Half of an endoscope's hand-held steering body, washed under water and tested at 0.3 bar; 25 a year. Datum: where the knobs' axis crosses the parting plane; x across, z up the grip.
- The other half shares the outline: x = -31 to 19 at the head, top at z = 36, a 27.6 mm neck from z = -112 to -130. Its groove is 2 mm wide, 1.5 mm deep, centred 1.9 mm inside the outline.
- In the parting plane lie: an 18 mm hose ferrule at the neck's end, its 21 x 2 mm flange with flats 6 to 8 mm inside; 11 mm valves at x = -31, z = 8 and -12, each with a 14 mm flange 2.6 to 6 mm inside; 9 mm switches at x = -12 on top and z = 16 on the right; an 8 mm instrument port, 36 mm out from (-4, -104), 45° up and left, with an 11 mm flange 6 to 8 mm inside its end and a 2.4 mm suction tube that leaves it 19.5 mm inside, up and right into the grip.
- A supply cord's 14 mm ferrule leaves this half at x = 16, z = -14, 34 mm forward of the parting plane, 45° forward and right.
- Eight 2.2 mm tapping screws enter 5.2 mm wells in the other half at (-21, 23), (6, 26), (-25, -24), (15.2, -28), (11, -85), (-15.7, -81.7) and (±10.4, -116).

The shape follows a hand and has openings in six directions. No mould pays at 25 a year, so it is sintered PA12, sealed with epoxy primer.

The wall is 2.5 mm, measured level, which leaves about 1.7 mm where the side curves in most steeply, just below the valves. It is thickened to 3.8 mm at the rim. A tongue 1 mm wide and high runs round the seam and stands in the other half's groove with 0.5 mm of silicone sealant all round. At the ferrule, valves, switches and port a channel leads the sealant round the part, so the bead has no break.

The cord leaves through a 22 mm boss with a 14.2 mm bore, all in this half. It is bonded there, so the seam has one part fewer to cross it.

At 0.3 bar the 6,800 mm² or so inside the outline are pushed with at most 205 N, 26 N for each screw. Their heads are sunk in 4.8 mm holes, and each screw passes a 4.2 mm spigot that stands in sealant too. Over the heads these holes are up to 15 mm deep, and left open they would keep soil that washing can't get out. So each is plugged with 4.5 mm silicone cord, bedded in the same sealant and cut flush when that has cured. This is done before the first use but after the pressure test, so that a leak past a screw still shows there. For a repair the plugs are picked out to reach the screws, and new ones are set.

CAD program (build123d, mm):

```python
"""Body near half."""

import math
from functools import cache
from build123d import *

X, Y, Z = Vector(1, 0, 0), Vector(0, 1, 0), Vector(0, 0, 1)
THREAD = {1.6: 0.35, 2: 0.4, 3: 0.5, 4: 0.7, 5: 0.8, 14: 1}
EDGE = 0.3
TONGUE, TONGUE_IN, SEALANT, RIM_HIGH = 1, 1.9, 0.5, 2.5  # TONGUE_IN: from the outside to its middle; SEALANT: the gap all round it
GROOVE, GROOVE_DEEP, SPIGOT_D, SCREW_HOLE = TONGUE + 2 * SEALANT, TONGUE + SEALANT, 4.2, 2.5
WELL_D, SEAT_PLAY, VALVE_HOLE, PORT_HOLE, SWITCH_HOLE = SPIGOT_D + 2 * SEALANT, 0.2, 11.2, 8.2, 9.1
SCREW_SEAT = 3.5
FERRULE_D = 18
FERRULE_IN = 8
BODY_WALL = 2.5
BODY_TOP = 36
NECK_Z = (-112, -130)
NECK_D = 28
NECK_BORE = 14
BODY_ROWS = [(-24, -31, 19, 40, 12), (-38, -20, 18, 36, 12), (-56, -16.5, 16.5, 34, 12), (-74, -15, 15, 32, 12), (-93, -14.5, 14.5, 30, 13), (NECK_Z[0], -14, 14, 28, 13.9)]  # z, x from, x to, width, corner
BODY_SCREWS = ((-21, 23), (6, 26), (-25, -24), (15.2, -28), (11, -85), (-15.7, -81.7), (-10.4, -116), (10.4, -116))
FRAME_SCREWS = (16, -36)
FRAME_Y = -5
AXLE_D = 3
BUSH_THREAD = 14
BRAKED = 1.5
FREED = 1.9
LEVER_PIN_R = 16
LEVER_TURN, KNOB_TURN = (round(360 * (FREED - BRAKED) / THREAD[d]) for d in (BUSH_THREAD, AXLE_D))
VALVE_Z = (8, -12)
SUCTION_TUBE = 2.4
SWITCHES = (((-12, 0, BODY_TOP), Z), ((BODY_ROWS[0][2], 0, 16), X))
PORT = Plane((-4, 0, -104), x_dir=Y, z_dir=Z - X)
PORT_L = 36
PORT_SUCTION_Z = -19.5
CORD_BOSS, CORD_BOSS_L = Plane((-8, -10, -14), x_dir=Z, z_dir=X - Y), 34


def turned(points, edge=EDGE):
    """The half section of a turned piece from (diameter, z); outer corners are broken by edge, or by a third number (negative: a radius)."""
    spots = [Vector(p[0] / 2, p[1]) for p in points]
    sense = math.copysign(1, sum(a.cross(b).Z for a, b in zip(spots, spots[1:] + spots[:1])))
    outline, rounds = [], []
    for k, (spot, point) in enumerate(zip(spots, points)):
        back, on = (spots[k - 1] - spot).normalized(), (spots[(k + 1) % len(spots)] - spot).normalized()
        size = point[2] if len(point) > 2 else edge * (spot.X > 0 and on.cross(back).Z * sense > 0.99)
        outline += [spot + back * size, spot + on * size] if size > 0 else [spot]
        rounds += [(spot, -size)] * (size < 0)
    with BuildSketch(Plane.XZ) as section:
        with BuildLine():
            Polyline(*outline, close=True)
        make_face()
        for spot, radius in rounds:
            fillet(section.vertices().sort_by_distance(spot)[0], radius)
    return section.sketch


def rod(d, start, end, mode=Mode.ADD):
    way = Vector(end) - Vector(start)
    add(Solid.make_cylinder(d / 2, way.length, Plane(start, z_dir=way)), mode=mode)


def hole(d, start, end):
    rod(d, start, end, Mode.SUBTRACT)


def stop_slot(radius, pin, first, last, play=0.1):
    """An arc slot whose ends a pin meets at these two angles."""
    short = math.degrees(play / radius)
    with BuildSketch() as slot:
        with BuildLine(mode=Mode.PRIVATE):
            arc = CenterArc((0, 0), radius, first + short, last - first - 2 * short)
        SlotArc(arc, pin + 2 * play)
    return slot.sketch


def spot(place, *point):
    return (place * Pos(*point)).position


def heading(place, way):
    return spot(place, *way) - place.position


def toward(origin, way):
    return Plane(origin, z_dir=way).location


def backward(place, z, y=0):
    return place * Pos(0, y, z) * Rot(0, 180, 0)


def seat_channel(place, d, mode):
    rod(d + 2 * SEALANT, spot(place, 0, 0, GROOVE / 2 - TONGUE_IN), spot(place, 0, 0, -GROOVE / 2 - TONGUE_IN), mode)


def sealed_seat(place, d, depth):
    """A seat in the seam, with a channel that leads the groove's sealant round what lies in it; z = 0 is the shell's outside"""
    hole(d, spot(place, 0, 0, 1), spot(place, 0, 0, -depth))
    seat_channel(place, d, Mode.SUBTRACT)


def ferrule_seat(place, d, inside, bore):
    """A shaft ferrule's flange lies between flats, which carry the shaft's twist."""
    sealed_seat(place, d + SEAT_PLAY, inside)
    with BuildSketch(Plane(place).offset(2.1 - inside)) as groove:
        Circle(d / 2 + 1.7)
        if d == FERRULE_D:
            Rectangle(d + 0.3, 2 * d, mode=Mode.INTERSECT)
    extrude(groove.sketch, -2.2, mode=Mode.SUBTRACT)
    hole(bore, place.position, spot(place, 0, 0, -inside - 9))


def seam_face(shell, plane):
    """A shell's section in the plane where its halves meet, as a flat sketch."""
    return plane.to_local_coords(section(shell, plane, mode=Mode.PRIVATE))


def seam_band(outline, width):
    """A closed band that follows a shell's outline along the middle of the tongue."""
    with BuildSketch() as band:
        for side, mode in ((1, Mode.ADD), (-1, Mode.SUBTRACT)):
            add(Face(outline.face().outer_wire().offset_2d(side * width / 2 - TONGUE_IN)), mode=mode)
    return band.sketch


def seam_rim(outline, plane):
    """Taken out of a shell's hollow, it thickens the wall behind the groove"""
    extrude(plane * seam_band(outline, 2 * TONGUE_IN), RIM_HIGH, both=True, mode=Mode.SUBTRACT)


def shell_half(shell, outline, plane, near):
    """Parts a shell: a tongue runs all round the near half from seat to seat, and its groove round the far one"""
    tongue = seam_band(outline, TONGUE) & seam_face(shell, plane)
    split(bisect_by=plane, keep=Keep.TOP if near else Keep.BOTTOM)
    if near:
        extrude(plane * tongue, TONGUE, dir=-plane.z_dir)
    else:
        extrude(plane * seam_band(outline, GROOVE), GROOVE_DEEP, dir=-plane.z_dir, mode=Mode.SUBTRACT)


def shell_screws(places, near):
    """Clearance and a sunk seat for the head in the near half, a pilot hole in the far one; z of each place points to the near side.
    Each screw passes through a spigot in a well of sealant, which shuts its hole off from the inside."""
    for place in places:
        if near:
            rod(SPIGOT_D, place.position, spot(place, 0, 0, -TONGUE))
            hole(SCREW_HOLE, spot(place, 0, 0, -TONGUE), spot(place, 0, 0, SCREW_SEAT))
            hole(4.8, spot(place, 0, 0, SCREW_SEAT), spot(place, 0, 0, 25))  # plugged flush over the head with silicone cord, after the pressure test
        else:
            hole(WELL_D, place.position, spot(place, 0, 0, -GROOVE_DEEP))
            revolve(place * turned([(0, 0), (1.7, 0), (1.7, -5.4), (0.5, -6.6), (0, -6.6)], 0), Axis(place.position, heading(place, Z)), mode=Mode.SUBTRACT)


KNOB_AXIS = Plane((0, 0, 0), x_dir=X, z_dir=Y).location  # z along the knobs' axis, y down the grip


@cache
def steering_body(inset):
    sections = []
    for z, x0, x1, width, corner in BODY_ROWS:
        with BuildSketch(Plane.XY.offset(z)) as section:
            with Locations(((x0 + x1) / 2, 0)):
                RectangleRounded(x1 - x0 - 2 * inset, width - 2 * inset, corner - inset)
        sections.append(section.sketch)
    with BuildPart() as part:
        extrude(sections[0], BODY_TOP - inset - BODY_ROWS[0][0])
        fillet(part.faces().sort_by(Axis.Z)[-1].edges(), 7 - inset)
        loft(sections)
    return part.part


def body_screws():
    return [toward((x, 0, z), -Y) for x, z in BODY_SCREWS]


def valve_place(z):
    return Plane((BODY_ROWS[0][1], 0, z), x_dir=Z, z_dir=-X).location


@cache
def body_blank():
    with BuildPart() as part:
        add(steering_body(0))
        rod(NECK_D - 0.4, Z * (NECK_Z[0] + 1), Z * NECK_Z[1])
        rod(22, spot(PORT.location, 0, 0, 6), spot(PORT.location, 0, 0, PORT_L))
    return part.part


near = True

half_width, outline = BODY_ROWS[0][3] / 2, seam_face(body_blank(), Plane.XZ)
with BuildPart() as part:
    add(body_blank())
    if near:
        rod(22, spot(CORD_BOSS.location, 0, 0, 3), spot(CORD_BOSS.location, 0, 0, CORD_BOSS_L))
    with BuildPart(mode=Mode.SUBTRACT):
        add(steering_body(BODY_WALL))
        seam_rim(outline, Plane.XZ)
        for x, z in BODY_SCREWS[:5]:
            hole(7, (x, -half_width, z), (x, half_width, z))
    ferrule_seat(backward(Pos(), NECK_Z[1]), FERRULE_D, FERRULE_IN, NECK_BORE)
    hole(NECK_BORE, Z * NECK_Z[1], Z * (NECK_Z[0] + 1))
    sealed_seat(PORT.location * Pos(0, 0, PORT_L), PORT_HOLE, PORT_L - 8)
    hole(11.4, spot(PORT.location, 0, 0, PORT_L - 8.1), spot(PORT.location, 0, 0, PORT_L - 5.9))
    hole(SUCTION_TUBE + 2.6, spot(PORT.location, 0, 0, PORT_L + PORT_SUCTION_Z), spot(PORT.location, 0, -10, PORT_L + PORT_SUCTION_Z))
    for z in VALVE_Z:
        sealed_seat(valve_place(z), VALVE_HOLE, 6)
        hole(14.4, spot(valve_place(z), 0, 0, -BODY_WALL), spot(valve_place(z), 0, 0, -6))  # clears the rim for the cylinder's inner flange
    for at, way in SWITCHES:
        sealed_seat(toward(at, way), SWITCH_HOLE, 6)
    shell_half(part.part, outline, Plane.XZ, near)
    shell_screws(body_screws(), near)
    if near:
        hole(14.2, spot(CORD_BOSS.location, 0, 0, 5), spot(CORD_BOSS.location, 0, 0, CORD_BOSS_L))
    else:
        hole(16.2, Y * 10, Y * 25)
        hole(22.4, Y * 10, Y * (half_width - BODY_WALL))
        for width, y, height, mode in ((6.6, half_width - 4, 2, Mode.ADD), (3, half_width - 2.3, 3, Mode.SUBTRACT)):  # the groove whose ends stop the brake lever
            extrude(KNOB_AXIS * Pos(0, 0, y) * stop_slot(LEVER_PIN_R, width, -90 - LEVER_TURN, -90, 0.2), height, dir=Y, mode=mode)
        for z in FRAME_SCREWS:
            rod(9, (0, FRAME_Y, z), (0, half_width - 2.4 - 1.4 * (z < 0), z))
            hole(1.7, (0, FRAME_Y, z), (0, FRAME_Y + 9, z))

result = part.part
```
